A basin wrench grips a nut between a fixed heel and this sprung hook. Origin: the hook's pivot axis (z), at the heel's mid-thickness. The heel's gripping face lies at x = -34 to -13 mm, y about 12 mm.

- Nuts: 10 to 32 mm hexagons. The hook reaches over the heel's far end.
- Pivot: 6 mm rivet between ears of 6.3 mm radius, 11.6 mm apart. The heel is 16 mm thick.
- Shut: rests on the slot's floor at x = -7.6.
- Open 90°: stops in a pocket in that floor, 8 mm wide (z = -2.2 to 5.8) and 2.9 mm deep, whose end is at y = 2.2.
- Spring: 1.1 mm wire round the pivot, 6.6 mm long at most, 12.2 mm inside when wound up, against the -z ear. Its end enters the hook along z, 7.1 mm from the pivot at -y.
- Pull: 2600 N on the smallest nut.
- No grinding after hardening; 50,000 a year.

The pull and the teeth call for hardened 42CrMo4. I forge a crescent 15 mm thick, drafted 5° each way, then mill the lug and broach the teeth.

The inner curve has 22 teeth, 0.9 mm deep. They run out through the blunt tip, the last of them 42 mm from the pivot, to catch the far side of a 32 mm nut. The same broach cuts the flat root face that rests on the slot's floor.

The lug is 11.3 mm thick, which gives 0.3 mm of play between the ears. Spring and lug share that width. A groove leaves an 11 mm hub, which the wound-up coil clears by 0.6 mm all round, and a 4.6 mm web beside it. The groove runs out to a radius of 10.7 mm, so the ear clears too. The web is the most stressed place: I estimate about 450 MPa, to be tested.

A small tail opposite the jaw has two uses. It holds the spring's end in a 1.5 mm hole, and it meets the pocket's end at 90°.

The part in CadQuery (millimetres):

```python
"""Hook jaw, drawn with its pivot axis at x = 20, y = 1; the brief measures from that axis. z is the same in both."""

from math import atan2, copysign, cos, degrees, hypot, radians, sin
import cadquery as cq

PIVOT = cq.Vector(20, 1)
DRAFT = 5
TOOTH_PITCH, TOOTH_DEPTH, TOOTH_LAND, TOOTH_FACE = 2, 0.9, 0.2, 0.3
THROAT = cq.Vector(11, 7.5)
EAR_R = 6.3
SLOT_FLOOR = 12.4
HOOK_T, HOOK_EDGE_R = 15, 3.5
BACK_CENTRE, BACK_R, CROWN_R, CROWN_SWEEP = cq.Vector(-3, 5), 30, 17, 62
NOSE_L, NOSE_R = 8.5, 4
SHOULDER, ROOT_R = 10, 4
BITE_CENTRE, BITE_R, BITE_BEND_R, BITE_SLOPE, BITE_STRAIGHT, TIP_R, TIP_SWEEP = cq.Vector(-1.6, 10), 13.6, 10, 23, 11, 8, 50
HOOK_TEETH = 22
ROUGH_SLOPE, ROUGH_STRAIGHT, ROUGH_BEND_R, ROUGH_R, ROUGH_SWEEP = 33, 12.5, 8, 11.5, 114  # the inner curve as forged
LUG_R, LUG_T, LUG_STOCK, LUG_EDGE_R, LUG_FILLET = EAR_R, 11.3, 1, 1.2, 1
TAIL_R, TAIL_T, TAIL_REACH = 2.3, 9.6, 7.8
WEB_T, HUB_D, GROOVE_W = 4.6, 11, 5.2  # the spring lies beside the web, in a groove round the hub
RIVET_D = 6
LUG_PLAY = 0.2
WIRE_BEND_R = 1.3
COIL_R = 7
COIL_PITCH = 1.11
COILS = 4.75
TANG_L = 1.5
TANG_HOLE = 1.5
SPRING_HOLE_L = 2.5
COIL_TURNS = COILS - degrees(atan2(WIRE_BEND_R, COIL_R)) / 360
TANG_TIP = cq.Vector(0, -hypot(COIL_R, WIRE_BEND_R), COIL_TURNS * COIL_PITCH + WIRE_BEND_R + TANG_L)


def polar(length, angle):
    return cq.Vector(length * cos(radians(angle)), length * sin(radians(angle)))


def trace(start, heading, moves):
    """A smooth path of arcs (radius, sweep) and straights (length, 0)."""
    path, at = cq.Workplane("XY").moveTo(start.x, start.y), start
    for size, sweep in moves:
        if sweep:
            side = copysign(90, sweep)
            centre = at + polar(size, heading + side)
            middle = centre + polar(size, heading - side + sweep / 2)
            at = centre + polar(size, heading - side + sweep)
            path = path.threePointArc(middle, at)
            heading += sweep
        else:
            at = at + polar(size, heading)
            path = path.lineTo(at.x, at.y)
    return path


def forged(outline, thickness, edge_r):
    """The outline drafted to both sides of the parting plane, with round edges."""
    half = outline.extrude(thickness / 2, taper=DRAFT).faces(">Z").edges().fillet(edge_r)
    return half.union(half.mirror("XY"))


def teeth(path, count):
    """Saw teeth with their tips on the path, the metal to its right, the steep faces toward its start."""
    tooth = [(0, TOOTH_DEPTH), (TOOTH_FACE, 0), (TOOTH_FACE + TOOTH_LAND, 0), (TOOTH_PITCH - TOOTH_LAND, TOOTH_DEPTH)]
    spots = [(min((n * TOOTH_PITCH + along) / path.Length(), 1), depth) for n in range(count) for along, depth in tooth]
    return [path.positionAt(t) + path.tangentAt(t).cross(cq.Vector(0, 0, 1)) * depth for t, depth in spots]


def hook_forging():
    claw = trace(BACK_CENTRE + cq.Vector(BACK_R, 0), 90, [
        (BACK_R, 90),  # back
        (CROWN_R, CROWN_SWEEP),  # crown
        (NOSE_L, 0),  # flank
        (NOSE_R, 180 + ROUGH_SLOPE - CROWN_SWEEP),  # nose
        (ROUGH_STRAIGHT, 0),  # straight
        (ROUGH_BEND_R, -ROUGH_SLOPE),  # bend
        (ROUGH_R, -ROUGH_SWEEP),  # throat
    ]).close().val()
    claw = claw.fillet2D(ROOT_R, sorted(claw.Vertices(), key=lambda v: v.Center().y)[:2])
    lug = cq.Workplane("XY").center(PIVOT.x, PIVOT.y + LUG_R / 2).slot2D(3 * LUG_R, 2 * LUG_R, 90)
    tail = cq.Workplane("XY").center(PIVOT.x, PIVOT.y - TAIL_REACH / 2).slot2D(TAIL_REACH + 2 * TAIL_R, 2 * TAIL_R, 90)
    return (
        forged(cq.Workplane("XY").add(claw).toPending(), HOOK_T, HOOK_EDGE_R)
        .union(forged(lug, LUG_T + 2 * LUG_STOCK, LUG_EDGE_R))
        .union(forged(tail, TAIL_T, LUG_EDGE_R))
    )


def hook_broach():
    """The section that the broach clears inside the hook: the face that shuts on the slot's floor, and teeth that run out through the nose."""
    bite = trace(BITE_CENTRE + cq.Vector(BITE_R, 0), 90, [
        (BITE_R, 90),  # root
        (BITE_BEND_R, BITE_SLOPE),  # bend
        (BITE_STRAIGHT, 0),  # straight
        (TIP_R, TIP_SWEEP),
    ]).wire().val()
    row = teeth(bite, HOOK_TEETH)[1:]
    end = row[-1] + (row[-1] - row[-2]) * 2
    points = [cq.Vector(SLOT_FLOOR, 0), cq.Vector(SLOT_FLOOR, THROAT.y), *row[:-1], end, cq.Vector(end.x, 0)]
    return [(p.x, p.y) for p in points]


forging, broach, web = hook_forging(), hook_broach(), LUG_T / 2 - WEB_T

# teeth
bite_cut = cq.Workplane("XY", origin=(0, 0, -HOOK_T)).polyline(broach).close().extrude(2 * HOOK_T)

# plain side of the lug
side_cut = (
    cq.Workplane("XY", origin=(PIVOT.x, SHOULDER - 4 * LUG_R, LUG_T / 2))
    .box(4 * LUG_R, 4 * LUG_R, HOOK_T, centered=(True, False, False))
    .edges("|X")
    .fillet(LUG_FILLET)
)

# groove for the spring, and the end of the hub
groove = (
    cq.Workplane("XY", origin=(PIVOT.x, PIVOT.y, web))
    .circle(HUB_D / 2 + GROOVE_W)
    .circle(HUB_D / 2)
    .extrude(-HOOK_T)
    .faces(">Z")
    .edges()
    .fillet(LUG_FILLET)
)
hub_end = cq.Workplane("XY", origin=(PIVOT.x, PIVOT.y, -LUG_T / 2)).circle(LUG_R).extrude(-HOOK_T)

rivet_hole = (
    cq.Workplane("XY", origin=(PIVOT.x, PIVOT.y, -HOOK_T))
    .circle((RIVET_D + LUG_PLAY) / 2)
    .extrude(2 * HOOK_T)
)
tang_hole = (
    cq.Workplane("XY", origin=(PIVOT.x, PIVOT.y + TANG_TIP.y, web))
    .circle(TANG_HOLE / 2)
    .extrude(SPRING_HOLE_L, both=True)
)

result = (
    forging.cut(bite_cut)
    .cut(side_cut)
    .cut(groove.union(hub_end))
    .cut(rivet_hole)
    .cut(tang_hole)
)
```
